One key on a toy's remote control has the shape of a shield. It passes a child's press on to a rubber dome.

- Heights count from the shell's inner face round the key's hole. The shell's outer face is about 4 mm up.
- The hole is a five-sided shield with rounded corners, about 15 mm wide and 10.3 mm high, point towards the child. It narrows slightly outwards.
- The dome, 4.6 mm across at its top, stands under the hole's middle, its top 0.25 mm below the datum. It gives way by 0.9 mm and pushes back.
- The key must stay above the shell when pressed, must not rattle or jam when pressed at a corner, and must never come out through the hole.
- 100,000 a year.

A flange keeps the key in. It is 1 mm thick and stands 0.7 mm out round the foot. The gap in the hole is about 0.3 mm, so the flange overlaps the shell by some 0.4 mm all round with the key centred.

The cap rises 6.2 mm above the datum, about 2.2 mm proud of the shell, and is still 1.5 mm proud at the end of its travel: of the dome's 0.9 mm, 0.2 mm is taken up at rest. Its sides guide it through the whole thickness of the shell, which keeps it from jamming when a corner is pressed. The top edge has a 0.9 mm radius for small fingers.

Inside it is hollow, with walls of about 1.1 mm and a 1.4 mm top, so it cools fast and the walls do not sink. A cross of two ribs in the middle, 2.4 mm across, meets the dome and presses it in by 0.2 mm, which takes out the rattle. The ribs are 0.8 mm thick where they join the 1.4 mm top, a little over half of it. A round post of the same width would be 2.5 mm thick there, and would leave a sink mark in the middle of the key.

It is injection moulded in coloured ABS, with the gate hidden on the flange.

The model, in FreeCAD:

```python
"""Shield key. The brief's datum, the shell's inner face, is at z = 25.8 (KEY_SEAT), and outward is +z. The dome's axis is at x = 0, y = 14; the child is toward -y."""

import math
import FreeCAD as App
import Part
from FreeCAD import Vector

Z = Vector(0, 0, 1)
DRAFT = 0.7
KEY_SEAT = 25.8
KEY_TOP = 32
KEY = ((0, 8.5, 3), (5.3, 11, 5), (7.8, 18.5, 1.5))  # half of the key's outline
KEY_CENTRE = Vector(0, 14, 0)


def outline(points, z, grow=0.0):
    """A convex, counterclockwise polygon at height z, with corners of a point's own third number as radius, grown outward."""
    p = [Vector(q[0], q[1], z) for q in points]
    corners = []
    for k, q in enumerate(points):
        a, b = (p[k] - p[k - 1]).normalize(), (p[(k + 1) % len(p)] - p[k]).normalize()
        turn = a.getAngle(b)
        tip = p[k] + (a + b).cross(Z) * (grow / (1 + a.dot(b)))
        radius = q[2] + grow if len(q) > 2 else 0
        back = radius * math.tan(turn / 2)
        middle = tip + (b - a).normalize() * (radius / math.cos(turn / 2) - radius)
        corners.append((tip - a * back, middle, tip + b * back, radius))
    edges = []
    for (a, m, b, radius), following in zip(corners, corners[1:] + corners[:1]):
        if radius:
            edges.append(Part.Arc(a, m, b).toShape())
        edges.append(Part.LineSegment(b, following[0]).toShape())
    return Part.Wire(edges)


def prism(points, start, end, draft=DRAFT, grow=0.0):
    """A pad, rib or pocket along z, with its outline at start and narrowing toward end by the draft."""
    first = outline(points, start, grow)
    if not draft:
        return Part.Face(first).extrude(Z * (end - start))
    last = outline(points, end, grow - abs(end - start) * math.tan(math.radians(draft)))
    return Part.makeLoft([first, last], True, True)


def paired(half):
    """A symmetric outline from its +u half."""
    return (*half, *((-u, *rest) for u, *rest in reversed(half) if u))


points, foot = paired(KEY), KEY_SEAT - 1.05
cap = prism(points, KEY_SEAT - 0.05, KEY_TOP)
cap = cap.makeFillet(0.9, [e for e in cap.Edges if e.CenterOfMass.z > KEY_TOP - 0.01])
cap = cap.fuse(prism(points, foot, KEY_SEAT - 0.05, draft=0, grow=0.7))

hollow = prism(points, foot - 1, KEY_TOP - 1.4, grow=-1.1)
ribs = ((1.2, -0.335), (1.2, 0.335)), ((0.335, -1.2), (0.335, 1.2))  # half of each; the draft makes them 0.8 thick at the root, so that the top does not sink
for rib in ribs:
    hollow = hollow.cut(prism(paired(rib), foot + 0.6, KEY_TOP, draft=-DRAFT).translated(KEY_CENTRE))

result = cap.cut(hollow).removeSplitter()
Part.show(result)
```
